This part closes the fan end of a hoist motor and carries its outer bearing and brake. Measure from the end face of the motor's shell. 2,000 a year, IP55.

Shell: bore 96 mm; cooling grooves start on a 102 mm circle and need air. Four M5 tie rods on a 92 mm square clamp the shield on. The metal must touch there, for earthing. Inside a 116 mm circle the shell is recessed 0.4 mm for a 0.5 mm gasket, which the shield squeezes.

Inside: a 6202 bearing (35 x 11 mm) lies 17.5 to 28.5 mm deep and slides up to 4 mm deeper as a clutch is set. It carries one end of the 2 kg rotor. A 36 mm clutch disc turns beyond 33 mm. The motor's winding, 72.4 to 85 mm across, begins 25 mm deep.

Brake: 80 mm across, 3 N m, seated 10 mm deep, with three M4 screws on a 71 mm circle. Its hub, 24.5 mm at its widest, passes through. A rubber ring plugs an 88 mm bore round it, 5 mm outside. Its leads need a 4 mm hole, 52.5 mm from the axis and, seen from the fan, 153 degrees anticlockwise from the right.

Fan cover: four M5 screws on a 76 mm square, seated 24 mm outside.

Bearing, brake and fan cover all sit on this part at different depths, so I cast it in one piece. It has no undercuts, and 2,000 a year suit pressure die casting in A380. Spigot, flange and bearing seat are turned in one chucking, which keeps the bearing true to the shell. It stays unpainted, so its clamped faces conduct.

The middle is a dish, 88 mm across at its rim. The brake sits on its 4 mm floor, 10 mm inside the shell, which shortens the motor. Bosses behind the floor give its M4 screws 11 mm of thread.

The bearing's seat is 15 mm long. After the full 4 mm of setting it still holds about 9 of the bearing's 11 mm. The hole behind it is 28.4 mm at the floor, wide enough for the brake's hub.

A 95.94 mm spigot centres the shield. Its rim ends inside the 102 mm circle, so air reaches the grooves, and four ears reach out to the tie rods. Four posts carry the fan cover.

The part in build123d (millimetres):

```python
"""End shield. z = 0 is the end of the shell, and z runs toward the fan; the dish holds the brake, and the seat behind its floor holds bearing 6202.

Values named _Y and _END count along the motor's axis from the hoist's middle instead, with the fan at the minus end.
"""

import math
from build123d import *

SIDES = (-1, 1)
UP = (0, 0, 1)
DOWN = (0, 0, -1)
DRAFT = 1
DIE_STOCK = 0.6
SLIDE = 0.04  # a shaft under its hole
DIE_ROOT = 0.6
SHELL_W, SHELL_END, SHELL_CORE_D = 112, -176, 102
TIE_SQUARE = 92
FAN_SCREW_SQUARE = 76
POST_END = -200
STATOR_D = 96
STACK_Y = -49
STACK_L = 76
CLUTCH_L = 14
CLUTCH_LINING_T = 2
CLUTCH_NECK = (30, 3)
SLEEVE_RIM = 5
SLEEVE_Y, SLEEVE_L = STACK_Y + SLEEVE_RIM, STACK_L + 2 * SLEEVE_RIM
CLUTCH_END = SLEEVE_Y - SLEEVE_L - CLUTCH_LINING_T - CLUTCH_L
SUPPORT_RING = (21, 15, 1.5)  # DIN 988, at each end of the clutch
SHIELD_BEARING_Y = CLUTCH_END - SUPPORT_RING[2]
SHIELD_T, BRAKE_Y = 5, -166  # BRAKE_Y: the floor of the end shield
BRAKE_CIRCLE = 71
LEADS_ANGLE = 153
LEADS_RADIUS = 52.5
OUTLET_HOLE = 4
OUTLET_LOBE = 13


def polar(radius, angle, centre=(0, 0)):
    return centre[0] + radius * math.cos(math.radians(angle)), centre[1] + radius * math.sin(math.radians(angle))


def square(side, centre=(0, 0)):
    return [(centre[0] + a * side / 2, centre[1] + b * side / 2) for a in SIDES for b in SIDES]


def level(z, centres):
    return [(x, y, z) for x, y in centres]


def lean(depth, angle=DRAFT):
    return abs(depth) * math.tan(math.radians(angle))


def outline(corners):
    """A polygon of (u, v) or (u, v, corner radius)."""
    points = [c[:2] for c in corners]
    if sum(a[0] * b[1] - b[0] * a[1] for a, b in zip(points, points[1:] + points[:1])) < 0:
        points.reverse()
    with BuildSketch() as flat:
        Polygon(*points, align=None)
        for u, v, *radius in corners:
            if radius and radius[0]:
                fillet(flat.vertices().sort_by_distance((u, v, 0))[0], radius[0])
    return flat.sketch


def boss(places, way, d, length, draft=0, mode=Mode.ADD):
    """Round bosses, d across where they start; with draft they widen along way."""
    foot = (Align.CENTER, Align.CENTER, Align.MIN)
    with Locations(*[Plane(place, z_dir=way) for place in places]):
        if draft:
            Cone(d / 2, d / 2 + lean(length, draft), length, align=foot, mode=mode)
        else:
            Cylinder(d / 2, length, align=foot, mode=mode)


def drill(places, way, d, depth, draft=0):
    boss(places, way, d, depth, -draft, Mode.SUBTRACT)


def turn(*profile, mode=Mode.ADD):
    """Revolves a profile of (diameter, z) or (diameter, z, corner radius) about z."""
    revolve(Plane.XZ * outline([(d / 2, *rest) for d, *rest in profile]), Axis.Z, mode=mode)


def tapered(plane, sketch, length, angle=DRAFT, edge=0):
    """A sketch drawn out with draft, against the plane's normal if length is negative; edge rounds the far end."""
    solids = []
    for face in sketch.faces():
        with BuildPart() as part:
            extrude(face, amount=abs(length), dir=UP)
            draft(part.faces() - part.faces().filter_by(Plane.XY), Plane.XY, angle)
            if edge:
                fillet(part.edges().group_by(Axis.Z)[-1], edge)
        solids.append(part.solid() if length > 0 else part.solid().mirror(Plane.XY))
    return plane.location * Part(solids)


LEAD_IN = 0.8


def brake_screws(centre=(0, 0)):
    return [polar(BRAKE_CIRCLE / 2, angle, centre) for angle in (90, 210, 330)]


SHIELD_FLOOR, SHIELD_POST, SHIELD_THREADS = SHELL_END - BRAKE_Y, SHELL_END - POST_END, (14, 11)
SHIELD_SEAT, SHIELD_SEAT_L = SHELL_END - SHIELD_BEARING_Y - CLUTCH_NECK[1], 12 + CLUTCH_NECK[1]  # the bearing slides along it as the clutch is set
SHIELD_OUTLET, SHIELD_WALL, SHIELD_DISH = (*polar(LEADS_RADIUS, LEADS_ANGLE), SHIELD_T), 4, 88  # for the coil's leads


def end_shield_casting():
    floor, seat, face, spigot, shoulder = SHIELD_FLOOR, SHIELD_SEAT, -DIE_STOCK, STATOR_D + 2 * DIE_STOCK, SHIELD_SEAT + SHIELD_SEAT_L - DIE_STOCK
    with BuildSketch() as ears:
        with PolarLocations(58, 4, 45):
            SlotOverall(25, 13)
        with Locations(SHIELD_OUTLET[:2]):
            Circle(OUTLET_LOBE / 2)
    with BuildPart() as part:
        turn((28.4, floor), (SHIELD_DISH - 1, floor, 1), (SHIELD_DISH, SHIELD_T, 1), (SHELL_CORE_D - 1, SHIELD_T, 1), (SHELL_CORE_D - 0.5, face), (spigot + 0.2, face, DIE_ROOT), (spigot, -3.5),
             (94, -5.5), (93, floor - SHIELD_WALL, 3), (44, floor - SHIELD_WALL, 1.5), (43, seat, 1), (35 - 2 * DIE_STOCK, seat), (34 - 2 * DIE_STOCK, shoulder, 0.8), (29, shoulder))
        add(tapered(Plane.XY.offset(face), ears.sketch, SHIELD_T - face, 2 * DRAFT))
        boss(level(SHIELD_POST, square(FAN_SCREW_SQUARE)), DOWN, 10, SHIELD_POST - SHIELD_T, 1.5)
        fillet(part.edges(Select.LAST).filter_by(GeomType.CIRCLE).group_by(Axis.Z)[0], DIE_ROOT)
        boss(level(floor - SHIELD_THREADS[1], brake_screws()), UP, 9, 8, 2)
        fillet(part.edges(Select.NEW), DIE_ROOT)
        drill(level(face, square(TIE_SQUARE)), UP, 5.5, SHIELD_T - face, -2)
        drill(level(SHIELD_POST, square(FAN_SCREW_SQUARE)), DOWN, 3.9, 12, 2.5)
        drill(level(face, square(FAN_SCREW_SQUARE)), UP, 5.5, 8, 3)
    return part.part


spigot = STATOR_D - 1.5 * SLIDE
with BuildPart() as part:
    add(end_shield_casting())
    turn((spigot, 0), (2 * SHELL_W, 0), (2 * SHELL_W, -5), (spigot - 1.2, -5), (spigot, -3.5), mode=Mode.SUBTRACT)
    drill([(0, 0, SHIELD_SEAT)], UP, 35, SHIELD_SEAT_L)
    drill([(0, 0, SHIELD_SEAT)], UP, 35 + 2 * LEAD_IN, 2 * LEAD_IN, 45)
    drill(level(SHIELD_POST, square(FAN_SCREW_SQUARE)), DOWN, 5, SHIELD_THREADS[0])
    drill(level(SHIELD_FLOOR, brake_screws()), DOWN, 4, SHIELD_THREADS[1])
    drill([SHIELD_OUTLET], DOWN, OUTLET_HOLE, SHIELD_T)

result = part.part
```
